Design the loose floor of a 24 cm cake pan. It sits in a channel at the foot of a split steel band, which a latch draws shut round it.

Take the top of the band's lip as height 0. The shut channel is 241.0 mm across. The lip reaches in to 236.2 mm diameter, with a 1.5 mm radius in the corner. From height 8.1 mm the channel wall leans inward at 45°. The oven shelf is at −0.5 mm.

The band must press on the floor's edge. With an edge of 241.0 mm the latch pulls about 62 N, and each 0.1 mm more adds 38 N; aim for 100 N and stay under 150 N. While closing, the lip has to slide in under an edge that stands on the table.

Load is 30 N of cake, at up to 200 °C, in contact with food. The band is carbon steel. Mass at most 240 g; 200,000 a year.

The pull sets the diameter: 241.1 mm gives about 100 N, and sizing to ± 0.1 mm keeps it between about 62 and 138 N. Carbon steel like the band's keeps that fit in the oven. I use 0.5 mm DC01 with a non-stick coil coat, about 216 g; 0.6 mm would be too heavy.

The blank is drawn as a shallow dish and trimmed, then a ring die curls and sizes the edge. The edge rolls outward at 2.2 mm radius, runs down, and curls under at 1.5 mm. This round toe fills the channel's corner and rides up on the closing lip. It also turns the cut edge inward, away from the cake. The roll stops 0.3 mm short of the leaning wall, measured upright.

The rolled edge stiffens the floor's rim. A soft 0.8 mm step near 93 mm radius guards the floor against oil-canning, and the centre still stands 2.2 mm above the shelf.

The model, in FreeCAD:

```python
"""Base. Z = 0 is the oven shelf; the top of the band's lip, the brief's height 0, is at z = 0.5."""

import FreeCAD as App
import Part
from FreeCAD import Vector
from math import atan2, cos, degrees, radians, sin, sqrt, tan

BORE = 240
WALL = 0.5  # band and base
BEAD_Z = 11.8
BEAD_DEPTH = 2.6
SWELL = 0.5  # the channel under the bead is so much wider than the wall
HEEL_R = 2
SQUEEZE = 0.05  # the base is so much larger in radius than the shut channel; it is sized to +-0.1 across
HEADROOM = 0.3  # under the bead
BASE_ROLL = 2.2
TOE_R, TOE_WRAP = HEEL_R - WALL, 120  # the edge is curled under: it rides up on the closing lip, and fills the heel
BASE_SLOPE = 70
BASE_FILLET = 2
FLOOR_Z = 3.5  # the centre and the underside are plain
STEP_R, STEP_W, STEP_DEPTH, STEP_FILLET = 96, 6, 0.8, 15
R_MID = (BORE + WALL) / 2
BASE_R = BORE / 2 + SWELL + SQUEEZE
ROLL_X = BASE_R - BASE_ROLL
ROLL_Z = BEAD_Z - BEAD_DEPTH + R_MID - ROLL_X - (BASE_ROLL + WALL / 2) * sqrt(2) - HEADROOM


def sheet_section(line, thickness):
    """The section of a sheet, from its middle line."""
    start_z, arcs = line

    def side(offset):
        """The start, middle and end of each arc, offset to the left of the line."""
        points = []
        for x, z, radius, a0, a1 in arcs:
            r = radius - offset if a1 > a0 else radius + offset
            points.append([Vector(x + r * cos(radians(a)), 0, z + r * sin(radians(a))) for a in (a0, (a0 + a1) / 2, a1)])
        return points

    first = Vector(0, 0, start_z + thickness / 2)
    last = Vector(0, 0, start_z - thickness / 2)
    outline = side(thickness / 2)
    outline += [(end, middle, start) for start, middle, end in reversed(side(-thickness / 2))]

    edges = []
    point = first
    for start, middle, end in outline:
        edges.append(Part.LineSegment(point, start).toShape())
        edges.append(Part.Arc(start, middle, end).toShape())
        point = end
    edges.append(Part.LineSegment(point, last).toShape())
    edges.append(Part.LineSegment(last, first).toShape())
    return Part.Face(Part.Wire(edges))


def base_line():
    """The base's middle line, from its centre to its edge.

    Its height at the centre, and its arcs (x, z, radius, first and last angle), which straight lines join.
    """
    roll = BASE_ROLL - WALL / 2
    toe = TOE_R - WALL / 2
    floor = FLOOR_Z - WALL / 2
    low = floor - STEP_DEPTH
    step_slope = degrees(atan2(STEP_DEPTH, STEP_W))
    step_run = STEP_FILLET * tan(radians(step_slope / 2))
    # the top of the slope, and its foot on the floor
    x = ROLL_X + roll * cos(radians(90 + BASE_SLOPE))
    z = ROLL_Z + roll * sin(radians(90 + BASE_SLOPE))
    foot = x - (z - floor) / tan(radians(BASE_SLOPE))
    return low, [
        (STEP_R - STEP_W - step_run, low + STEP_FILLET, STEP_FILLET, -90, step_slope - 90),
        (STEP_R + step_run, floor - STEP_FILLET, STEP_FILLET, 90 + step_slope, 90),
        (foot - BASE_FILLET * tan(radians(BASE_SLOPE / 2)), floor + BASE_FILLET, BASE_FILLET, -90, BASE_SLOPE - 90),
        (ROLL_X, ROLL_Z, roll, 90 + BASE_SLOPE, 0),
        (BASE_R - TOE_R, WALL + TOE_R, toe, 0, -TOE_WRAP),
    ]


base = sheet_section(base_line(), WALL).revolve(Vector(0, 0, 0), Vector(0, 0, 1), 360)

result = base
Part.show(result)
```
